- Two fibre-laminate leaves of a prosthetic foot become one piece at a fork's root. This part ties them together 8 mm behind that root, so that the root does not peel open.
- Stack at its axis, from the floor up: lower leaf 3.1 mm, seam 0.2 mm, upper leaf about 4.6 mm.
- The narrower of the two toe prongs that carry one each is 23 mm wide here.
- Estimated load per piece, every step: 1.8 kN of shear along the seam at toe-off, and 1.1 kN of pull at heel strike.
- Nothing may stand proud: the shoe side is below, and a thin cover film lies on top.
- It gets wet, and the leaves must not be wrapped or squeezed from outside.
- The hole's shape is yours to choose; it is cut after the leaves are cured.
- 3,000 a year.

Shear sets the diameter. Epoxy alone stands only some 15 MPa of shear over millions of steps, so glass has to cross the seam. With a 45° braid in it, 30 MPa is a cautious limit. A 10 mm shank sees 1,800 / 78.5 = 23 MPa, where 8 mm would see 36.

A metal rivet with raised heads is ruled out by the flush faces. Instead a glass cord is drawn through the hole, fanned out at both ends, injected with epoxy and cured in place. Its 45° braid takes the shear and its straight core takes the pull.

Each end flares at 120° into a 13 mm head, which leaves 5 mm of laminate beside it in the narrower prong. The necks are rounded to R1.5 so that the fibres turn gently. The ends follow the leaves' own faces, and the shank also fills the seam's 0.2 mm.

The parts list says melamine. The strength comes from the continuous glass and epoxy, and those must be on the order.

The model, in build123d:

```python
"""Rivet."""

import functools
import math
from build123d import *

BUILD_HEIGHT = 105
LEAN = 2  # without the shoe's heel under it, the leg's axis leans back
SEAT_X = -18.5  # the shank's front face, behind the leg's axis
SHANK_TOP = -6.5
SHANK_T = 8.5
BEND_Z = -26
BEND_R = 62
BEND_ANGLE = 82
BEND_SWELL = 1  # the back starts to bend this much lower, so the laminate is thickest in the bend
KEEL_TOP = [(66, 15), (106, 9.4), (132, 7.3), (148, 7), (166, 8.6)]  # x, z
BACK_ANGLE = 70
KEEL_UNDER = [(40, 9.8), (62, 8)]
FORK_ROOT = (130, 2.6)
FORK_SLOPE = 3.8
SEAM_X = 86
SEAM_GAP = 0.2
CROWN_X = 28  # from here to the fork's root the upper face of the sole plate, the lower leaf, is flat
SOLE_TOP = [(-38, 4.4), (-26, 3.9), (-12, 5.5), (4, 8.5)]
SOLE_TREAD = [(-38, 0.5), (-28, 0), (-12, 1.2), (4, 3.7), (20, 4.5), (37, 3.9), (60, 2.6), (90, 0.8), (118, 0), (148, 1.9), (166, 5.7)]
RIVET_X = FORK_ROOT[0] - 8
RIVET_D = 10
RIVET_HEAD_D = 13
RIVET_HEAD_ANGLE = 120
RIVET_NECK_R = 1.5
RIVET_DISH_Z = (0.6, 7.2)  # the rims of the lower and the upper dish, sunk a little under the faces
SHANK_BACK = SEAT_X - SHANK_T
BACK_R = BEND_R + SHANK_T
BEND_CENTRE = (SEAT_X + BEND_R, BEND_Z)
BACK_CENTRE = (SEAT_X + BEND_R, BEND_Z - BEND_SWELL)
ROOM = 200  # larger than any piece


def on_floor(x, z):
    """A point given about the leg's axis, as x and height over the floor."""
    return Vector(x, z).rotate(Axis.Z, LEAN) + Vector(0, BUILD_HEIGHT)


def in_bend(centre, radius, angle):
    """A point of the keel's bend, so many degrees below the shank."""
    return on_floor(*centre) + Vector(-radius, 0).rotate(Axis.Z, LEAN + angle)


def tangent_at(angle):
    return Vector(0, -1).rotate(Axis.Z, LEAN + angle)


def in_fork(x, above=0):
    """A point of the flat between the leaves, in side view."""
    return Vector(x, FORK_ROOT[1] + (FORK_ROOT[0] - x) * math.tan(math.radians(FORK_SLOPE)) + above)


@functools.cache
def keel_top():
    """The keel's upper face from the bend to the toes, in side view."""
    start, (x0, z0), (x1, z1) = in_bend(BEND_CENTRE, BEND_R, BEND_ANGLE), *KEEL_TOP[-2:]
    return Edge.make_spline([start, *map(Vector, KEEL_TOP)], [tangent_at(BEND_ANGLE), Vector(x1 - x0, 1.6 * (z1 - z0))])


def keel_side():
    forward = Vector(1, 0).rotate(Axis.Z, -FORK_SLOPE)
    with BuildSketch(Plane.XZ) as side:
        with BuildLine():
            # Upper leaf
            for centre, radius, angle in ((BEND_CENTRE, BEND_R, BEND_ANGLE), (BACK_CENTRE, BACK_R, BACK_ANGLE)):
                upright = Line(on_floor(centre[0] - radius, SHANK_TOP), in_bend(centre, radius, 0))
                bend = JernArc(upright @ 1, upright % 1, radius, angle)
            Line(on_floor(SEAT_X, SHANK_TOP), on_floor(SHANK_BACK, SHANK_TOP))
            add(keel_top())
            Spline(bend @ 1, *KEEL_UNDER, in_fork(SEAM_X, SEAM_GAP), tangents=(bend % 1, forward))
            # Seam, sole plate and toes
            seam = Line(in_fork(SEAM_X, SEAM_GAP), in_fork(FORK_ROOT[0], SEAM_GAP))
            TangentArc(seam @ 1, FORK_ROOT, tangent=forward)
            Line(FORK_ROOT, in_fork(CROWN_X))
            Spline(*SOLE_TOP, in_fork(CROWN_X), tangents=(Vector(SOLE_TREAD[1]) - SOLE_TREAD[0], forward))
            Line(SOLE_TOP[0], SOLE_TREAD[0])
            Spline(*SOLE_TREAD)
            Line(SOLE_TREAD[-1], keel_top() @ 1)
        make_face()
    return side.sketch


def across(side):
    """A side view, drawn out wider than the foot."""
    with BuildPart() as wide:
        extrude(Pos(0, -ROOM / 2) * side, ROOM, dir=(0, 1, 0))
    return wide.part


def rivet_section():
    """Half of a rivet's hole: a shank that flares into a dish at each end, and runs on out of the faces."""
    shank, head = RIVET_D / 2, RIVET_HEAD_D / 2
    dish = (head - shank) / math.tan(math.radians(RIVET_HEAD_ANGLE / 2))
    low, high = RIVET_DISH_Z
    with BuildSketch(Plane.XZ) as section:
        Polygon((0, low - 2), (head, low - 2), (head, low), (shank, low + dish), (shank, high - dish), (head, high), (head, high + 2), (0, high + 2), align=None)
        fillet(section.vertices().group_by(Axis.X)[1], RIVET_NECK_R)
    return section.sketch


side = Pos(-RIVET_X, 0) * keel_side()
with BuildPart() as rivet:
    revolve(rivet_section(), Axis.Z)
    add(across(side), mode=Mode.INTERSECT)
    with Locations((0, 0, sum(RIVET_DISH_Z) / 2)):
        Cylinder(RIVET_D / 2, RIVET_DISH_Z[1] - RIVET_DISH_Z[0])

result = rivet.part
```
